A vacuum gripper's long bar hangs below and to the side of its central hub. A diagonal stay must stop the bar from swaying when the gripper starts and stops.

Datum: centre of the hub plate's underside, z up.
- Upper end: on the side of an aluminium spine, the plane x = 30 mm, from z = 0 to -40, centred at y = -115.
- Lower end: on the aluminium bar's inner face, the plane y = -360 mm, from z = -168 to -208. A cross bar begins at x = 350.
- The hub plate covers everything above z = 0 out to 150 mm from the centre.
- A sloping brace fills y = -105 to -145 from x = 72 outward, falling 31 degrees from z = 0.
- Up to 200 N along the stay, push or pull.
- Bar and spine have 3 mm walls. The gripper should be light. 12 a year.

The two faces stand at right angles and at different heights, so a straight stay needs a compound mitre at each end. Square 6061-T6 tube saws to that angle and welds to the aluminium on both sides.

The lower end meets the bar at x = 312 mm. Its cut face reaches x = 335, which leaves 15 mm to weld beside the cross bar. The cut is about 45 mm high there, so its corners stand 2 to 4 mm past the bar's 40 mm face. In plan the stay then runs at 41 degrees to the bar and passes under and outside the brace.

The spine's height sets the section. Cut at this slope, a 30 mm tube is about 42 mm high on the 40 mm face. Its centre is set 1 mm low, so the top edge just stays under the hub plate. A 40 mm tube would be 57 mm high there.

The 3 mm wall matches its neighbours for welding, and 200 N gives under 1 MPa. A 5 mm hole in the underside vents the closed tube.

The model, in CadQuery:

```python
"""Right stay.

It lies along z with its middle at the origin: the spine end at -z, the underside at -y.
stay_plane gives its place on the gripper: x and y from the hub's centre, z from the floor.
"""

import math
import cadquery as cq

X, Y, Z = cq.Vector(1, 0, 0), cq.Vector(0, 1, 0), cq.Vector(0, 0, 1)
BEAM_Z = 1985  # underside of the top beams above the floor
HANGER = (400, 100, 25)
HOOK_H = 35
DECK_Z = BEAM_Z - HANGER[2] - HOOK_H
CARRIAGE, CARRIAGE_TOP = (300, 290, 20), DECK_Z - 120
SPACER = (40, 290, 35)
ADAPTER = (350, 300, 20)
ADAPTER_Z = CARRIAGE_TOP - CARRIAGE[2] - SPACER[2] - ADAPTER[2]
TOP_T = 25
BOTTOM_T = 20
PIVOT_DROP = 45
LINK = 150
LINK_ANGLE = 54
LINK_RISE = LINK * math.sin(math.radians(LINK_ANGLE))
TOP_Z = ADAPTER_Z - TOP_T
KNEE_Z = TOP_Z - PIVOT_DROP - LINK_RISE
BOTTOM_Z = KNEE_Z - LINK_RISE - PIVOT_DROP
HUB_T = 8
HUB_Z = BOTTOM_Z - BOTTOM_T - HUB_T
FRAME, BAR, BAR_WALL, BAR_R = (1870, 800), 40, 3, 4  # square tube
BAR_Y = (FRAME[1] - BAR) / 2
BRACE_RISE = 168
SPINE_W = 60
STAY, STAY_Y, STAY_PLAN_ANGLE = 30, 115, 41
STAY_WAY = cq.Vector((BAR_Y - BAR / 2 - STAY_Y) / math.tan(math.radians(STAY_PLAN_ANGLE)), STAY_Y - BAR_Y + BAR / 2, -BRACE_RISE)
VENT = 5  # lets the air out of a tube while it is welded shut


def tube(w, h, wall, r, length):
    bore = cq.Workplane().box(w - 2 * wall, h - 2 * wall, length).edges("|Z").fillet(r - wall)
    return cq.Workplane().box(w, h, length).edges("|Z").fillet(r).cut(bore)


def mitre(body, z, across, bevel=0):
    """Saws off the end of a tube at z."""
    normal = cq.Vector(-math.tan(math.radians(across)), -math.tan(math.radians(bevel)), 1)
    outward = normal if z > 0 else normal * -1
    size = 4 * abs(z)
    waste = cq.Workplane(cq.Plane(origin=(0, 0, z), normal=outward)).rect(size, size).extrude(size)
    return body.cut(waste)


STAY_TUBE = (STAY, STAY, BAR_WALL, BAR_R)


def stay_plane(hand):
    """A diagonal stay runs from the spine's side to the inside of the front bar; hand 1 is the right one."""
    way = cq.Vector(hand * STAY_WAY.x, STAY_WAY.y, STAY_WAY.z)
    start = cq.Vector(hand * SPINE_W / 2, -STAY_Y, HUB_Z - BAR / 2 - 1)
    return cq.Plane(origin=start + way * 0.5, xDir=Z.cross(way), normal=way)


def stay_cuts(hand):
    """Mitre and bevel at the spine, then at the bar."""
    plane = stay_plane(hand)
    return [[math.degrees(math.atan(-face.dot(axis) / face.dot(plane.zDir))) for axis in (plane.xDir, plane.yDir)] for face in (X, Y)]


hand = 1

stay = tube(*STAY_TUBE, 2 * STAY_WAY.Length)
for s, cut in zip((-1, 1), stay_cuts(hand)):
    stay = mitre(stay, s * STAY_WAY.Length / 2, *cut)

vent = cq.Workplane("XZ", origin=(0, -STAY / 2, 0)).circle(VENT / 2).extrude(-BAR_WALL)

result = stay.cut(vent)
```
